On pruning shears, a small thumb latch has to turn 20° on the steel hook and stay pressed against it for good. This part joins the two. Datum: its axis, with z = 0 on the hook's front face.

- Hook: 3.75 mm thick, 3 mm hole, plain back face.
- Latch: 1.2 mm thick, 4.1 mm hole, lying on z = 0.
- Above the latch, two disc springs, 8 mm outside and 4.2 mm inside, stacked crest to crest. Each must be held at a height of 0.35 mm to give the 30 N wanted.
- The latch pushes sideways with about 85 N when the shears are locked.
- The handle's hollow leaves 4.8 mm on either side of z = 0.
- Fitted once, never undone; it sees rain.
- 100,000 a year.

The springs' height decides the latch's feel, so it must not depend on how hard the joint is closed. A 4 mm shoulder stands on the hook and carries the head. Its length is the latch plus two pressed springs: 1.2 + 2 × 0.35 = 1.9 mm. Closing the tail then clamps only the hook, and the latch stays free with 0.1 mm of play in its hole.

The head is 8.5 mm wide, to cover the 8 mm springs, and 1.2 mm high with a rounded edge. It ends at z = 3.1, inside the handle's hollow. A 3 mm shank passes through the hook and is peened to 4.6 mm behind it, 0.7 mm high. In shear it sees 85 N / 7.1 mm² = 12 MPa, so soft C10C steel is strong enough, and it peens without cracking. It is cold headed and zinc-plated.

CAD program (CadQuery, mm):

```python
"""Latch rivet. As set: the shoulder stands on the hook, and the tail is peened over behind it."""

import cadquery as cq

HOOK_T = 3.75
LATCH_T = 1.2
DISC_FITTED = 0.35
RIVET_HEAD_D, RIVET_HEAD_H = 8.5, 1.2
RIVET_D, SHOULDER_D, SHOULDER_L, PEEN_D, PEEN_H = 3, 4, LATCH_T + 2 * DISC_FITTED, 4.6, 0.7

top, end = SHOULDER_L + RIVET_HEAD_H, -HOOK_T - PEEN_H
rivet = (
    cq.Workplane("XZ")
    .polyline([
        (0, top), (0, end), (PEEN_D / 2 - PEEN_H, end), (PEEN_D / 2, -HOOK_T), (RIVET_D / 2, -HOOK_T), (RIVET_D / 2, 0),
        (SHOULDER_D / 2, 0), (SHOULDER_D / 2, SHOULDER_L), (RIVET_HEAD_D / 2, SHOULDER_L), (RIVET_HEAD_D / 2, top),
    ])
    .close()
    .revolve(360, (0, 0, 0), (0, 1, 0))
    .faces(">Z").edges("%CIRCLE").fillet(RIVET_HEAD_H / 2)
)

result = rivet
```
